A small servo motor turns a robot's tool through a toothed belt. This part carries the motor on three cast posts and lets the belt be tightened.

- Datum: motor axis, x pointing away from the driven pulley, z 0 at the posts' tops.
- Posts: M5 threads at (−16, ±42) and (40, 0).
- Motor, shaft down: flange 60 mm square, pilot 50 mm, four 4.5 mm holes on a 70 mm circle at 45°; shaft 30 mm long.
- The belt runs from 7 to 22 mm below the posts' tops. The motor's pulley, 41 mm across, is already on the shaft when the motor is fitted.
- Adjustment: 2 mm each way along x.
- Belt load on the shaft: about 150 N.
- Quantity: 400 a year.

The belt's lower edge is 22 mm under the posts and the shaft is 30 mm long, so the motor's face belongs 8 mm above them. That sets the plate's thickness. Milled 6061 gives a flat seat and a true pilot bore in one clamping.

The 50 mm bore goes right through, so the motor drops in with its 41 mm pulley on. Four M4 threads take the flange's screws over the full 8 mm, twice their diameter.

Three slots, 5.56 mm wide with 4 mm between end centres, give the 2 mm each way. They all lie along x, so the motor moves straight along the belt. Screws on washers clamp the plate, and friction of three M5 is far above the 150 N of belt load.

The outline is wide only at the two front slots and tapers to the single rear one, where 4.2 mm of metal remain behind the slot.

The part in CadQuery (millimetres):

```python
"""Roll motor plate."""

import cadquery as cq

LEAD_IN = 0.5  # at the mouth of every seat

# A flanged servo motor; its mounting face lies on the plate's top.
ROLL_SERVO = dict(pilot_d=50, pcd=70, screw=4)  # 400 W
MOTOR_PLATE_T = 8
ROLL_SLOTS = [(-16, 42), (-16, -42), (40, 0)]
SLOT_PLAY = 4

SLOT_W = 5.556
ROLL_PLATE = [(-31, 31, 4), (-25, 49, 5), (-7, 49, 5), (3, 31, 12), (30, 31, 5), (49, 8, 6)]
servo = ROLL_SERVO
outline = ROLL_PLATE
slots = ROLL_SLOTS

half = [(x, y) for x, y, _ in outline]
plate = (
    cq.Workplane("XY")
    .polyline(half + [(x, -y) for x, y in reversed(half)])
    .close()
    .extrude(MOTOR_PLATE_T)
)
for x, y, r in outline:
    plate = (
        plate.edges("|Z")
        .filter(lambda e: abs(e.Center().x - x) < 0.01 and abs(abs(e.Center().y) - y) < 0.01)
        .fillet(r)
    )

top = (0, 0, MOTOR_PLATE_T)
plate = (
    plate.faces(">Z").workplane(origin=top)
    .pushPoints(slots)
    .slot2D(SLOT_PLAY + SLOT_W, SLOT_W)
    .cutThruAll()
    .faces(">Z").workplane(origin=top)
    .cskHole(servo["pilot_d"], servo["pilot_d"] + 2 * LEAD_IN, 90)
    .faces(">Z").workplane(origin=top)
    .polarArray(servo["pcd"] / 2, 45, 360, 4)
    .hole(servo["screw"])
)

result = plate
```
